A propeller and a motor bell turn together on this shaft at up to 19,000 rpm under load, in two bearings of 1.5 mm bore and 2.3 mm inner-ring diameter. Taking the lower face of the lower bearing as zero, the upper bearing ends at 6.9 mm, the bell has a 2.0 mm bore from 7.3 to 9.3 mm, and the propeller's 1.49 mm bore sits on the bell and is 5.5 mm deep; below, a 0.4 mm shim and a 0.3 mm E-clip for a 1.2 mm groove must hold it with 0.05 mm of play, within 2 mm of the bearing. Thrust is 0.85 N, but owners push propellers on and off by hand with about 40 N; 32,000 shafts are needed a year, for use outdoors.

Propellers are pushed on and pulled off many times, so the surface must be hard, smooth and free of rust. Stainless 420 is turned soft, hardened, and then ground where parts fit.

The shaft is 1.5 through the bearings and again above the bell, where 4.0 of it stands up into the propeller's hub. Between them, a 2.02 collar presses into the bell's 2.0 bore, with a short cone at its top. Under the collar a flange, 0.4 thick, stops the bell at 7.3 and rests on the upper bearing. It is 2.3 across, the same as the inner ring, so it stays off the shield.

The lower face of the clip's groove is 0.75 below the lower bearing: shim 0.4, play 0.05 and clip 0.3. Below it 0.65 of shaft remains. Pulling a propeller off shears that land at 40 / (π x 1.2 x 0.65) = 16 MPa, which is low. The end at -1.4 stays inside the room below.

The part in FreeCAD (millimetres):

```python
"""Shaft."""

import FreeCAD as App
import Part
from FreeCAD import Vector

TUBE_H = 6.9
BEARING_BORE = 1.5
INNER_RING_D = 2.3
BELL_ROOF = 7.3
BELL_TOP = 9.3
BELL_BORE = 2.0  # the smallest reamer, so the shaft has a collar
SHAFT_D, SHAFT_COLLAR_D = BEARING_BORE, BELL_BORE + 0.02
SHAFT_Z, SHAFT_TOP, SHAFT_BEVEL = -1.4, 13.3, 0.15
SHAFT_FLANGE_D = INNER_RING_D  # the bell is pressed down onto it, and it bears on the upper inner ring
SHIM_T = 0.4
END_PLAY = 0.05
CLIP_T = 0.3
GROOVE_D = 1.2
GROOVE_Z, GROOVE_W = -SHIM_T - END_PLAY - CLIP_T, 0.5  # as wide as the narrowest blade


def turned(points):
    """The half section (r, z) of a round piece."""
    corners = [Vector(r, 0, z) for r, z in points]
    return Part.Face(Part.makePolygon(corners + corners[:1]))


journal, collar, bevel = SHAFT_D / 2, SHAFT_COLLAR_D / 2, SHAFT_BEVEL
section = turned([(0, SHAFT_Z), (journal - bevel, SHAFT_Z), (journal, SHAFT_Z + bevel), (journal, GROOVE_Z),
                  (GROOVE_D / 2, GROOVE_Z), (GROOVE_D / 2, GROOVE_Z + GROOVE_W), (journal, GROOVE_Z + GROOVE_W),
                  (journal, TUBE_H), (SHAFT_FLANGE_D / 2, TUBE_H), (SHAFT_FLANGE_D / 2, BELL_ROOF), (collar, BELL_ROOF),
                  (collar, BELL_TOP - collar + journal),
                  (journal, BELL_TOP), (journal, SHAFT_TOP - bevel), (journal - bevel, SHAFT_TOP), (0, SHAFT_TOP)])
shaft = section.revolve(Vector(0, 0, 0), Vector(0, 0, 1), 360)

result = shaft
Part.show(result)
```
